This is the last intermediate gear of a hobby servo, and the most heavily loaded one. It runs on a 0.8 mm steel pin above another gear's hub, whose top is the height datum.
- Both mating gears are nylon and turn on one axis, 5.5 mm from the pin. Pressure angle is 20°.
- Driver: 8 teeth, module 0.25, shift +0.5, from −0.25 to 2.0 mm. Ratio 4.5:1.
- Driven: 28 teeth, module 0.3, shift +0.06, from 2.05 to 5.0 mm. Ratio 3.5:1.
- A wheel turns below −0.25 mm.
- The housing leaves a 9.8 mm bore up to 2.15 mm, then 3.6 mm round the pin, with a thrust face at 5.0 mm.
- Stall torque is 39 mN·m; running speed is about 290 rpm.
- Damp air, −10 to 50 °C, greased.
- 200,000 a year.

At stall the pinion's teeth carry 39 mN·m / 1.22 mm = 32 N, so this gear needs a reinforced plastic. The pinion's root is 1.94 mm across and leaves 0.555 mm of wall round the 0.83 mm bore, enough for glass fibres. PBT-GF30 hardly swells with damp, which protects the long running bore, and it is an unlike partner for the two nylon gears.

The wheel has 36 teeth and is 1.8 mm thick. Its top lies 0.2 mm below the driven wheel, which sweeps over it, and still clears it by 0.1 mm when the gear has risen to the thrust face. The 8-tooth pinion above is 3.05 mm long and engages 2.85 mm of its mate.

Total height is 4.85 mm, with 0.05 mm of play below and 0.1 mm above. Wheel and pinion are moulded as one piece, with three gates in shallow dimples under the web, away from the hub's running face.

The model, in build123d:

```python
"""Third gear. z = 0 is its underside, 0.05 mm above the brief's height datum; HEIGHT and GEAR_3_Z count from the servo's base."""

from math import acos, cos, degrees, pi, radians, sin, tan
from build123d import *

HEIGHT = 22.7
LID = 1.0
STAGE_3 = (0.25, (8, 0.5, 2.7, 1.65, 0.08), (36, -0.5, 9.26, 8.22, 0.13))
STAGE_4 = (0.3, (8, 0.3, 3.18, 1.94, 0.12), (28, 0.06, 8.94, 7.74, 0.14))
PRESSURE_ANGLE, BACKLASH = 20, 0.02  # with the gears centred; their bearings' play adds to it
GEAR_3_Z = 16.6
GEAR_3_FACE = 1.8
ROOF_PLAY = 0.1
RUNNING_PLAY = 0.03
GATES, GATE_R, DIMPLE_D, DIMPLE_DEPTH = 3, 2.4, 1.0, 0.15  # pin gates tear off inside dimples in the web, clear of every running face
PIN_D = 0.8
PIN_BOSS_H = 0.15
ROOF = HEIGHT - LID
PIN_ROOF = ROOF - PIN_BOSS_H


def polar(r, angle):
    return r * cos(radians(angle)), r * sin(radians(angle))


def level(z):
    return Plane.XY.offset(z)


def involute_teeth(z, module, gear, gap_behind, thinning):
    """A spur gear's outline with rounded roots. A tooth points to +x; or a gap to -x, where the mate stands on that side."""
    count, shift, tip_d, root_d, round_h = gear
    alpha, step, first = radians(PRESSURE_ANGLE), 360 / count, gap_behind * (180 + 180 / count)
    base_r, tip_r, root_r = module * count / 2 * cos(alpha), tip_d / 2, root_d / 2
    foot_r = root_r + round_h
    start_r = max(base_r, foot_r)

    def half(r):
        roll = acos(min(base_r / r, 1))
        return degrees((pi / 2 + 2 * shift * tan(alpha) - (BACKLASH / 2 + thinning) / module) / count + tan(alpha) - alpha - tan(roll) + roll)

    radii = [start_r + (tip_r - start_r) * (k / 4) ** 1.5 for k in range(5)]
    edges = []
    for a in (first + k * step for k in range(count)):
        for side in (-1, 1):
            edges.append(Edge.make_spline([Vector(*polar(r, a + side * half(r)), z) for r in radii]))
            if start_r > foot_r:
                edges.append(Edge.make_line(*((*polar(r, a + side * half(r)), z) for r in (foot_r, start_r))))
        edges.append(Edge.make_three_point_arc(*((*polar(tip_r, a + side * half(tip_r)), z) for side in (-1, 0, 1))))
        edges.append(Edge.make_three_point_arc((*polar(foot_r, a + half(foot_r)), z), (*polar(root_r, a + step / 2), z), (*polar(foot_r, a + step - half(foot_r)), z)))
    return Face(Wire(edges))


def pinion_teeth(z, stage, gap_behind=False, thinning=0.0):
    module, pinion, _ = stage
    return involute_teeth(z, module, pinion, gap_behind, thinning)


def wheel_teeth(z, stage, gap_behind=True, thinning=0.0):
    module, _, wheel = stage
    return involute_teeth(z, module, wheel, gap_behind, thinning)


def dimples(z):
    """Where a gear's pin gates lie."""
    with BuildSketch(level(z)) as plan:
        with PolarLocations(GATE_R, GATES):
            Circle(DIMPLE_D / 2)
    return plan.sketch


wheel = wheel_teeth(0, STAGE_3, gap_behind=False)
face = GEAR_3_FACE
pinion = pinion_teeth(GEAR_3_FACE, STAGE_4)
height = PIN_ROOF - ROOF_PLAY - GEAR_3_Z
axle_d = PIN_D

with BuildPart() as gear:
    extrude(wheel, face, dir=(0, 0, 1))
    extrude(pinion, height - face, dir=(0, 0, 1))
    Hole((axle_d + RUNNING_PLAY) / 2)  # the axle's end has the lead-in
    extrude(dimples(0), DIMPLE_DEPTH, mode=Mode.SUBTRACT)

result = gear.part
```
